- The turning shell of an outer-rotor motor: holds the ring magnet and returns its flux.
- Datum: the cup's outer back face, z toward the open mouth.
- Magnet: 29.96 mm outside, 27.6 mm bore, z 2.5 to 6.5, eight poles, glued in within 0.02 mm of centre. It needs about 1 mm of steel behind it.
- Hub: a 5.51 mm spigot enters the back from inside, against a seat at z 0.8, and is riveted flush at z 0.
- Fixed coil formers reach to z 1.2, sensors to z 7.0; clear both by 0.3 mm.
- Body diameter 32 mm.
- Turns at up to 8,400 rpm behind the customer's guard; hands touch it when the motor is fitted; indoor air.
- 20,000 a year, at low cost.

The flux needs soft steel, and DC01 also draws well. At 20,000 a year a cup drawn from 1.2 mm sheet beats one turned from bar, which would become mostly chips.

The back is faced down to 0.8 mm. At the full 1.2 mm it would touch the coil formers; now it clears them by 0.4 mm.

The magnet seat is turned to 30 mm. That leaves 0.04 mm for glue, 1 mm of wall behind most of the magnet for the flux, and a 0.2 mm step at z 2.5 that sets the magnet's depth. A 0.5 mm chamfer leads the magnet in. The mouth ends at z 6.6, 0.4 mm from the sensors.

Seat, 5.5 mm hub hole and a 31.8 mm land at the mouth are turned in one chucking, so the magnet runs true to the shaft. The hole is countersunk 0.3 mm for the rivet. The outer corner is rounded to 1.1 mm, and the land runs out at 45°, so hands meet no square edge. Nickel plating stops rust.

The model, in CadQuery:

```python
"""Rotor cup. The magnet's return path: its back at z = 0, its mouth up."""

import cadquery as cq

MOTOR_D = 32
MOTOR_L = 10.8  # mounting face to the back of the cup
EDGE_BREAK = 0.1
SHEETS = 8
SHEET_T = 0.35
CORE_Z = 4.9
CORE_H = SHEETS * SHEET_T
CUP_WALL = 1.2  # the sheet that it is drawn from
CUP_T = 0.8  # its back, faced down to leave the winding room
CUP_FILLET = 0.3  # inside
CUP_MOUTH_Z = 4.2
CUP_H = MOTOR_L - CUP_MOUTH_Z
CUP_CORNER = 1.1
CUP_LAND_D = 31.8  # the narrow turned land at the mouth
CUP_LAND_L = 0.8
CUP_LAND_RAMP = 0.1  # it runs out into the wall at 45 degrees, and tumbling rounds that edge
CUP_HOLE_D = 5.5
RIVET_SINK = 0.3
MAGNET_SEAT_D = 30  # leaves 1 mm of steel behind the magnet, which carries its flux at 1.6 T
MAGNET_LEAD = 0.5  # the chamfer that leads it into the seat
MAGNET_H = 4
MAGNET_Z = CORE_Z + (CORE_H - MAGNET_H) / 2  # level with the core, so that it doesn't pull along the shaft
MAGNET_SEAT_L = MAGNET_Z + MAGNET_H - CUP_MOUTH_Z

# Drawn, with its back faced
cavity = (
    cq.Workplane("XY", origin=(0, 0, CUP_T))
    .circle(MOTOR_D / 2 - CUP_WALL)
    .extrude(CUP_H)
    .faces("<Z").edges().fillet(CUP_FILLET)
)
cup = (
    cq.Workplane("XY")
    .circle(MOTOR_D / 2)
    .extrude(CUP_H)
    .faces("<Z").edges().fillet(CUP_CORNER)
    .cut(cavity)
)

# Land, magnet seat and hub hole are turned true to each other
land = (
    cq.Workplane("XZ")
    .polyline([
        (CUP_LAND_D / 2, CUP_H),
        (CUP_LAND_D / 2, CUP_H - CUP_LAND_L + CUP_LAND_RAMP),
        (MOTOR_D / 2, CUP_H - CUP_LAND_L),
        (MOTOR_D / 2, CUP_H),
    ])
    .close()
    .revolve(360, (0, 0, 0), (0, 1, 0))
)
seat = cq.Workplane("XY", origin=(0, 0, CUP_H)).circle(MAGNET_SEAT_D / 2).extrude(-MAGNET_SEAT_L)
hub_hole = cq.Workplane("XY").circle(CUP_HOLE_D / 2).extrude(CUP_H)
cup = (
    cup.cut(land)
    .cut(seat)
    .faces(">Z").edges(cq.selectors.RadiusNthSelector(0)).chamfer(MAGNET_LEAD)
    .faces(">Z").edges(cq.selectors.RadiusNthSelector(-1)).chamfer(EDGE_BREAK)
    .cut(hub_hole)
    .faces("<Z").edges(cq.selectors.RadiusNthSelector(0)).chamfer(RIVET_SINK)
)

result = cup
```
